The face of a delivery robot: it closes the opening in the nose and holds camera, depth sensor and lamps.

Datum: front faces of the two chassis ears, on the centreline at floor level; distances forward, sideways, up.
- Ears: 2.9 mm screws from behind at ±60 sideways, 37 and 82 up, reaching 8.2 mm past the faces.
- Shell: opening 148 × 38 mm, centred 67 up. The nose is 44 forward at 21 up and leans back 28 mm in 79; wall 2.5 mm.
- Camera: 12 mm barrel, 75 up; screws at ±12, seat 1.5 forward. Window 15 × 1.5 mm. The opening must not narrow its view.
- Depth sensor: 56 up; screws at ±27, seat 1.5 forward. Window 42 × 11 × 1.5 mm.
- Two 8 mm lamps at ±29, 78.5 up.
- Two adhesive antennas, 40 × 12 mm, away from metal.
- Mopping splashes; 1,500 a year.

So many seats and bosses in one face make it a moulding, in PC-ABS with 2.5 mm walls.

The base is a 157 mm wide plate, its back 7.5 mm ahead of the ears, which overlaps the opening on every side. Round the opening a frame runs forward and is cut to the nose's lean, ending less than 1 mm short of the shell's inner face, so little can splash past. The underside of its sill is plastic only and takes the antennas.

The camera would look out of a tunnel if it sat at the plate. The upper part therefore steps forward 6 mm as a brow, and a barrel carries the window on to 2.4 mm behind the skin, measured on the lens axis. The lamps stand in shorter barrels beside it. The brow is hollowed from behind to keep its wall even.

Four corner bosses with 8.8 mm blind pilots take the screws. All seats draw straight forward or back, so the mould needs no slides.

CAD program (build123d, mm):

```python
"""Front fascia. x runs sideways, y up from the floor, and z forward from the plate's front face, 10 mm ahead of the ears' faces.
NOSE, TOP_NOSE and FRONT_FACE are measured forward from the drive wheels' axis, which lies 193 mm behind the ears' faces."""

from build123d import *

NOSE = 237
RIM_Z = 21
TOP_NOSE = 209
TOP_Z = 100
WALL = 2.5
ROOT_R = WALL / 2  # inside corners between moulded walls
NOSE_LEAN = (NOSE - TOP_NOSE) / (TOP_Z - RIM_Z)
FRONT_MOUTH = (148, 38, 67)  # width, height and middle height of the sensor recess
MOUTH_R = 4
PILOT_29 = 2.3
PILOT_22 = 1.8
EAR_SCREWS_Z = (37, 82)
FRONT_EAR_Y = 60
FRONT_FACE = 203
FASCIA_BOSS = 7.5
FASCIA_PILOT = 8.8
SENSOR_BOSS = 6
FRAME_DRAFT = 0.7
CAMERA_Z = 75
CAMERA_PITCH = 24
FRONT_BARREL = 12.5
LENS_WINDOW_D = 15
WINDOW_T = 1.5
LAMPS, LAMP_BARREL = [(s * 29, 78.5) for s in (-1, 1)], 11.5
DEPTH_Z, DEPTH_PITCH, DEPTH_WINDOW = 56, 54, (42, 11)
RECESS_RIBS = (-51, -24, 24, 51)
BROW_W, BROW_Z, BROW = 104, 64.5, 6  # the step over the depth window, which carries the lens and the lamps
UP = (Align.CENTER, Align.CENTER, Align.MIN)
DOWN = (Align.CENTER, Align.CENTER, Align.MAX)
CUT = Mode.SUBTRACT


def roots(edges, walls, floors):
    """Of those edges, the ones along which one of the walls stands on one of the floors."""
    skins = [Compound([face for shape in shapes for face in shape.faces()]) for shapes in (floors, walls)]
    return [e for e in edges if all(skin.distance_to(e @ 0.5) < 0.01 for skin in skins)]


def ear_screws(ear_y):
    """A fascia is screwed to the chassis' ears at its four corners."""
    return [(s * ear_y, z) for s in (1, -1) for z in EAR_SCREWS_Z]


def brow_block(inset=0.0):
    """The step in the front recess, or the room that lies `inset` inside it. Its top runs into the frame."""
    top = FRONT_MOUTH[2] + FRONT_MOUTH[1] / 2 + WALL - 0.5
    with BuildPart() as p:
        with BuildSketch(Plane.XY.offset(-inset)):
            with Locations((0, (BROW_Z + top) / 2)):
                RectangleRounded(BROW_W - 2 * inset, top - BROW_Z - 2 * inset, 3.5 - inset)
        extrude(amount=BROW, taper=2)
    return p.part


def fascia(size, depth, lean, ear_y, barrel, brow=0):
    """The blank: a plate, a frame cut to the shell's lean (its end plane lies `depth` forward at RIM_Z), a camera barrel and bosses."""
    width, height, middle = size
    low, high = EAR_SCREWS_Z[0] - 9, middle + height / 2 + 4.5
    with BuildPart() as p:
        with BuildSketch(Plane.XY) as outside:
            with Locations((0, middle)):
                RectangleRounded(width + 2 * WALL, height + 2 * WALL, MOUTH_R + WALL)
        extrude(outside.sketch, depth, taper=FRAME_DRAFT)
        with BuildSketch(Plane.XY) as inside:
            with Locations((0, middle)):
                RectangleRounded(width, height, MOUTH_R)
        extrude(inside.sketch, depth, taper=-FRAME_DRAFT, mode=CUT)
        frame = split(bisect_by=Plane(origin=(0, RIM_Z, depth), z_dir=(0, lean, 1)), keep=Keep.BOTTOM)
        with BuildSketch():
            with Locations((0, (low + high) / 2)):
                RectangleRounded(width + 9, high - low, 6)
        plate = extrude(amount=-WALL)
        fillet(roots(p.edges(), [frame], [plate]), ROOT_R)
        if brow:
            add(brow_block())
            add(brow_block(WALL), mode=CUT)
        with Locations((0, CAMERA_Z, brow)):
            Cone(9.2, 9, barrel - brow, align=UP)
            Cone(6.2, 6.35, barrel - brow, align=UP, mode=CUT)
            Cylinder(6.2, WALL, align=DOWN, mode=CUT)
        with Locations((0, CAMERA_Z, barrel)):
            Cylinder(LENS_WINDOW_D / 2 + 0.1, WINDOW_T, align=DOWN, mode=CUT)
        with Locations(*[(x, z, -WALL) for x, z in ear_screws(ear_y)]):
            Cone(3, 3.15, FASCIA_BOSS, align=DOWN)
        with Locations(*[(x, z, -WALL - FASCIA_BOSS) for x, z in ear_screws(ear_y)]):
            Cone(PILOT_29 / 2 + 0.05, PILOT_29 / 2 - 0.05, FASCIA_PILOT, align=UP, mode=CUT)
        with Locations(*[(s * CAMERA_PITCH / 2, CAMERA_Z, brow - WALL) for s in (1, -1)]):
            Cone(2.35, 2.5, SENSOR_BOSS + brow, align=DOWN)
            Cone(PILOT_22 / 2 + 0.03, PILOT_22 / 2 - 0.04, SENSOR_BOSS + brow, align=DOWN, mode=CUT)
    return p.part


blank = fascia(FRONT_MOUTH, NOSE - FRONT_FACE - WALL - 0.9, NOSE_LEAN, FRONT_EAR_Y, FRONT_BARREL, BROW)
sill = FRONT_MOUTH[2] - FRONT_MOUTH[1] / 2
with BuildPart() as p:
    add(blank)
    with BuildSketch():  # ribs that part the recess into panels
        with Locations(*[(x, sill) for x in RECESS_RIBS]):
            Rectangle(1.8, 3)
    extrude(amount=19, taper=0.7)
    with BuildSketch():
        with Locations(*[(x, sill - 0.5) for x in (RECESS_RIBS[0], RECESS_RIBS[-1])]):
            Rectangle(1.4, BROW_Z + 4 - sill, align=(Align.CENTER, Align.MIN))
    extrude(amount=1.5)
    with Locations(*[(x, z, BROW) for x, z in LAMPS]):
        Cone(5.7, 5.5, LAMP_BARREL - BROW, align=UP)
        Cone(4.02, 4.15, LAMP_BARREL - BROW, align=UP, mode=CUT)
        Cylinder(4.02, WALL, align=DOWN, mode=CUT)
    with BuildSketch():  # seat of the depth sensor's window
        with Locations((0, DEPTH_Z)):
            RectangleRounded(DEPTH_WINDOW[0] + 0.3, DEPTH_WINDOW[1] + 0.3, 2)
    extrude(amount=-1, mode=CUT)
    with BuildSketch():
        with Locations((0, DEPTH_Z)):
            RectangleRounded(DEPTH_WINDOW[0] - 4, DEPTH_WINDOW[1] - 4, 1)
    extrude(amount=-WALL, mode=CUT)
    with Locations(*[(s * DEPTH_PITCH / 2, DEPTH_Z, -WALL) for s in (1, -1)]):
        Cone(2.4, 2.5, SENSOR_BOSS, align=DOWN)
        Cone(PILOT_22 / 2 + 0.03, PILOT_22 / 2 - 0.04, SENSOR_BOSS, align=DOWN, mode=CUT)

result = p.part
```
